- Guards the lowered camera of a pipe crawler when it lands nose first in a manhole, and folds upright as a carrying handle.
- Its two ends sit in sockets, 36 mm deep, on the crawler's front hinge. The sockets begin 10 mm ahead of the hinge axis and 6 mm below it, 68 mm to each side; their bore will follow this part.
- The camera is 105 mm wide and reaches 197 mm ahead of the hinge. The guard must clear it level, and while folding over it.
- Reach: no more than 270 mm ahead of the hinge.
- Load: 93 N upward at the foremost point, with the hinge latched. It must spring back.
- It must hide little of the camera's view, and lives in sewage.
- Yearly need: 150.

A plate or tube guard would block more of the view, so I use one round wire bent into a flat hoop. Its tip lies 241.5 mm ahead of the hinge, which leaves about 40 mm to the camera.

The worst section is at the socket's mouth, 195.5 mm from the tip. Each leg takes 46.5 N, so a 6 mm wire sees 46.5 × 195.5 / 21.2 = 430 MPa. Annealed stainless would stay bent. Spring-hard 301 yields at about 1,100 MPa and gives some 10 mm before it springs back.

The legs run straight for 202 mm, so the sockets slide on easily. Two corners of 14 mm radius lead into a shallow bow of 116 mm radius, which slides off a wall where a square front would catch. All bends lie in one plane.

Welding softens hard wire, so welds belong only at the very ends, deep in the sockets, where nothing bends it.

The part in build123d (millimetres):

```python
"""Front bail. x points to the rear; the hinge axis lies at x = -214, z = 6, and the wire's centreline in the plane z = 0."""

import math
from build123d import *

FORE = (-1, 0, 0)
GUARD_X = -214
GUARD_D = 6
GUARD_Y = 68
GUARD_END = GUARD_X - 10
GUARD_LEG = 202
GUARD_CORNER = 14
GUARD_TURN = 58
GUARD_BOW = GUARD_CORNER + (GUARD_Y - GUARD_CORNER) / math.cos(math.radians(GUARD_TURN))

with BuildPart() as guard:
    with BuildLine() as path:
        run = Line((GUARD_END, -GUARD_Y), (GUARD_END - GUARD_LEG, -GUARD_Y))
        for radius, angle in ((GUARD_CORNER, GUARD_TURN), (GUARD_BOW, 180 - 2 * GUARD_TURN), (GUARD_CORNER, GUARD_TURN)):
            run = JernArc(run @ 1, run % 1, radius, -angle)
        Line(run @ 1, (GUARD_END, GUARD_Y))
    with BuildSketch(Plane((GUARD_END, -GUARD_Y, 0), z_dir=FORE)):
        Circle(GUARD_D / 2)
    sweep(path=path.line)

result = guard.part
```
